Design a low bridge to carry a mower's engine over the belts on its deck.

From the crankshaft, rearward and right; heights from the deck's top:
- Engine: 35 kg, 62 mm spigot, four M10 feet on a 254 mm circle at 45 degrees.
- Spindles at (-80, -195) and (80, 195), 57 mm high, with 131 mm pulleys. Belts 10 mm deep must pass over these from above.
- Pulley rims reach 38.5 mm.
- Belt tensioner: an 86 mm pulley at (95, -167), put in from above. It slides 8 mm forward and 16 mm back on two M8 bolts, at (71, -227) and (119, -227).
- Alternator with an 86 mm pulley at (198, 40). It pivots at (198, 116) and is clamped 152 mm from there, from 14 degrees in to 10 degrees out.
- Tank posts, 90 × 30 mm, at (222, ±190).
- A cable clip, held by an M6 bolt at (213, 271).
- The deck is flat from -367 to 317, and takes M8 bolts.

300 a year.

Everything above the belts needs one stiff, level seat, and the belts need a clear tunnel. A hat section in 5 mm S235 gives both from one sheet with four bends, laser cut so that all the openings sit true to each other.

It is 46 mm high. That leaves 41 mm inside, 2.5 mm over the pulley rims. Its feet are 34 mm wide and take six M8 bolts.

The 156 mm holes over the spindles leave about 13 mm round each pulley, enough for the belt. Slots 90 mm wide let the tensioner and alternator pulleys through and give them their travel. A 9 mm arc guides the alternator's clamp bolt.

The weakest line runs through the rear engine feet, where 333 mm of width is left. At three times the engine's weight it sees about 80 N m, or 80,000 / 1,388 = 58 MPa.

Covers for the openings and the cable clip fix to pressed-in M6 nuts, since nobody can hold a nut in the tunnel.

The part in FreeCAD (millimetres):

```python
"""Engine bridge. A hat section over the belts; z = 0 is the deck's top. x points rearward and y to the right; the crankshaft is at x = -13, y = 0."""

import math
import FreeCAD as App
import Part
from FreeCAD import Vector

SIDES = (-1, 1)  # left, right
CLEAR = {3: 3.4, 4: 4.5, 5: 5.5, 6: 6.6, 8: 9, 10: 10.5, 12: 12.5}  # clearance holes
CLINCH_HOLE = 8.7
EDGE_BREAK = 0.3  # on the open edges of plates too long for the tumbler: brushed on by hand after the laser
CLIP_AT = (200, 250)
CLIP_REACH = 21


def polar(r, degrees, about=(0, 0)):
    return about[0] + r * math.cos(math.radians(degrees)), about[1] + r * math.sin(math.radians(degrees))


BRIDGE_X, BRIDGE_Y, BRIDGE_H, BRIDGE_T, BRIDGE_FOOT = (-205, 268), 300, 46, 5, 34
BRIDGE_BOLTS = [(x, y) for x in (BRIDGE_X[0] - 21, BRIDGE_X[1] + 21) for y in (-260, 0, 260)]
ENGINE_X = -13
ENGINE_FEET = [polar(254 / 2, a) for a in (45, 135, 225, 315)]  # ride-on mower pattern, 254 circle
SPINDLES_AT = [(ENGINE_X + s * 80, s * 195) for s in SIDES]  # two staggered rotors
JOCKEY_AT, JOCKEY_D, JOCKEY_TRAVEL = (82, -167), 80, (-8, 16)  # the left belt's tensioner hangs from a slide on the bridge
SLIDE_BOLTS = [(s * 24, -60) for s in SIDES]
ALTERNATOR_AT = (185, 40)
ALTERNATOR_PULLEY = 80
ALTERNATOR_EARS = 76
ALTERNATOR_SWING = (-4, 10)  # degrees about its right ear, to tension the right belt
ALTERNATOR_SLACK = -14  # its arc runs on inward to here, so that the belt goes over the pulley's rim by hand
STUD_AT = (ALTERNATOR_AT[0], ALTERNATOR_AT[1] + ALTERNATOR_EARS)
STUD_D = 8
HOOD_BOLTS = [(x, s * 117) for x in (5, 55) for s in SIDES]
HATCH_HOLE = 156
HATCH_BOLT_R = 92
BELT_GUARD_BOLTS = [(x, BRIDGE_Y - 16) for x in (-176, 239)]


def holes(d, points, z0, z1):
    """Holes along z."""
    return [Part.makeCylinder(d / 2, z1 - z0, Vector(x, y, z0)) for x, y in points]


def outline(points):
    """A face through the points; a third number rounds that corner."""
    corners = []
    for a, p, b in zip(points[-1:] + points[:-1], points, points[1:] + points[:1]):
        corner = Vector(*p[:2])
        if len(p) > 2:
            r = p[2]
            u = (Vector(*a[:2]) - corner).normalize()
            v = (Vector(*b[:2]) - corner).normalize()
            half = u.getAngle(v) / 2
            reach = r / math.tan(half)
            middle = corner + (u + v).normalize() * (r / math.sin(half) - r)
            corners.append((corner + u * reach, middle, corner + v * reach))
        else:
            corners.append((corner,))
    edges = []
    for here, after in zip(corners, corners[1:] + corners[:1]):
        if len(here) > 1:
            edges.append(Part.Arc(*here).toShape())
        edges.append(Part.LineSegment(here[-1], after[0]).toShape())
    return Part.Face(Part.Wire(edges))


def bent(points, t, r=None):
    """The section of sheet t thick that runs through the points, bent with an inside radius r (t if left out)."""
    ways = [(Vector(*b) - Vector(*a)).normalize() for a, b in zip(points, points[1:])]
    r, faces = r or t, []
    for side in (1, -1):
        faces.append([])
        for p, u, v in zip(points, ways[:1] + ways, ways + ways[-1:]):
            shift = Vector(-u.y - v.y, u.x + v.x, 0) * (side * t / 2 / (1 + u.dot(v)))
            turn = u.cross(v).z * side
            faces[-1].append((p[0] + shift.x, p[1] + shift.y, *([r if turn > 0 else r + t] if abs(turn) > 1e-6 else [])))
    return outline(faces[0] + faces[1][::-1])


def slot(centre, length, d, z0, z1):
    """A slot along x, length between the centres of its ends."""
    x, y = centre
    a, r = length / 2, d / 2
    edges = [
        Part.LineSegment(Vector(x - a, y - r, z0), Vector(x + a, y - r, z0)),
        Part.Arc(Vector(x + a, y - r, z0), Vector(x + a + r, y, z0), Vector(x + a, y + r, z0)),
        Part.LineSegment(Vector(x + a, y + r, z0), Vector(x - a, y + r, z0)),
        Part.Arc(Vector(x - a, y + r, z0), Vector(x - a - r, y, z0), Vector(x - a, y - r, z0)),
    ]
    return Part.Face(Part.Wire([e.toShape() for e in edges])).extrude(Vector(0, 0, z1 - z0))


def arc_slot(about, radius, start, end, d, z0, z1):
    """A slot along an arc, from start to end in degrees."""
    def at(r, degrees, centre=about):
        return Vector(*polar(r, degrees, centre), z0)

    r, middle = d / 2, (start + end) / 2
    edges = [
        Part.Arc(at(radius + r, start), at(radius + r, middle), at(radius + r, end)),
        Part.Arc(at(radius + r, end), at(r, end + 90, polar(radius, end, about)), at(radius - r, end)),
        Part.Arc(at(radius - r, end), at(radius - r, middle), at(radius - r, start)),
        Part.Arc(at(radius - r, start), at(r, start - 90, polar(radius, start, about)), at(radius + r, start)),
    ]
    return Part.Face(Part.Wire([e.toShape() for e in edges])).extrude(Vector(0, 0, z1 - z0))


HATCH_EARS = [polar(HATCH_BOLT_R, a) for a in (0, -90)]
BRIDGE_HATCH_BOLTS = [(x - s * u, y - s * v) for s, (x, y) in zip(SIDES, SPINDLES_AT) for u, v in HATCH_EARS]
HOOD_BOLTS_AT = [(ALTERNATOR_AT[0] + x, ALTERNATOR_AT[1] + y) for x, y in HOOD_BOLTS]
SLIDE_BOLTS_AT = [(JOCKEY_AT[0] + x, JOCKEY_AT[1] + y) for x, y in SLIDE_BOLTS]
CLIP_BOLT_AT = (CLIP_AT[0], CLIP_AT[1] + CLIP_REACH)
BRIDGE_NUTS = [(x, s * y) for s in SIDES for x, y in BELT_GUARD_BOLTS] + BRIDGE_HATCH_BOLTS + HOOD_BOLTS_AT + [CLIP_BOLT_AT]

t, (x0, x1) = BRIDGE_T, BRIDGE_X
top = (BRIDGE_H - t, BRIDGE_H)
points = [(x0 - BRIDGE_FOOT, t / 2), (x0 + t / 2, t / 2), (x0 + t / 2, BRIDGE_H - t / 2), (x1 - t / 2, BRIDGE_H - t / 2), (x1 - t / 2, t / 2), (x1 + BRIDGE_FOOT, t / 2)]
section = bent(points, t)
section.rotate(Vector(0, 0, 0), Vector(1, 0, 0), 90)
section.translate(Vector(0, -BRIDGE_Y, 0))
part = section.extrude(Vector(0, 2 * BRIDGE_Y, 0))

cuts = holes(CLEAR[8], BRIDGE_BOLTS, 0, t)
cuts += holes(64, [(ENGINE_X, 0)], *top)
cuts += holes(11, [(ENGINE_X + x, y) for x, y in ENGINE_FEET], *top)
cuts += holes(HATCH_HOLE, SPINDLES_AT, *top)
pivot, swing = STUD_AT, ALTERNATOR_SWING[1] - ALTERNATOR_SWING[0]
# the jockey pulley drops through
cuts.append(slot((JOCKEY_AT[0] + sum(JOCKEY_TRAVEL) / 2, JOCKEY_AT[1]), JOCKEY_TRAVEL[1] - JOCKEY_TRAVEL[0], JOCKEY_D + 10, *top))
cuts.append(slot(polar(ALTERNATOR_EARS, sum(ALTERNATOR_SWING) / 2 - 90, pivot), math.radians(swing) * ALTERNATOR_EARS, ALTERNATOR_PULLEY + 10, *top))
# the arc holds the square neck of the alternator's bolt
cuts.append(arc_slot(pivot, 2 * ALTERNATOR_EARS, ALTERNATOR_SLACK - 90, ALTERNATOR_SWING[1] - 90, CLEAR[8], *top))
cuts += holes(8, SLIDE_BOLTS_AT, *top)  # M8
cuts += holes(STUD_D, [STUD_AT], *top)
cuts += holes(CLINCH_HOLE, BRIDGE_NUTS, *top)
part = part.cut(cuts).Solids[0]

# the cut outline on both faces of the sheet, without the upright edges at the feet's corners
rim = []
for e in part.Edges:
    c = e.CenterOfMass
    at_side = abs(abs(c.y) - BRIDGE_Y) < 1e-3
    at_foot = min(abs(c.x - x0 + BRIDGE_FOOT), abs(c.x - x1 - BRIDGE_FOOT)) < 1e-3
    if (at_side or at_foot) and abs(c.z - t / 2) > 1e-3:
        rim.append(e)

result = part.makeChamfer(EDGE_BREAK, rim)
Part.show(result)
```
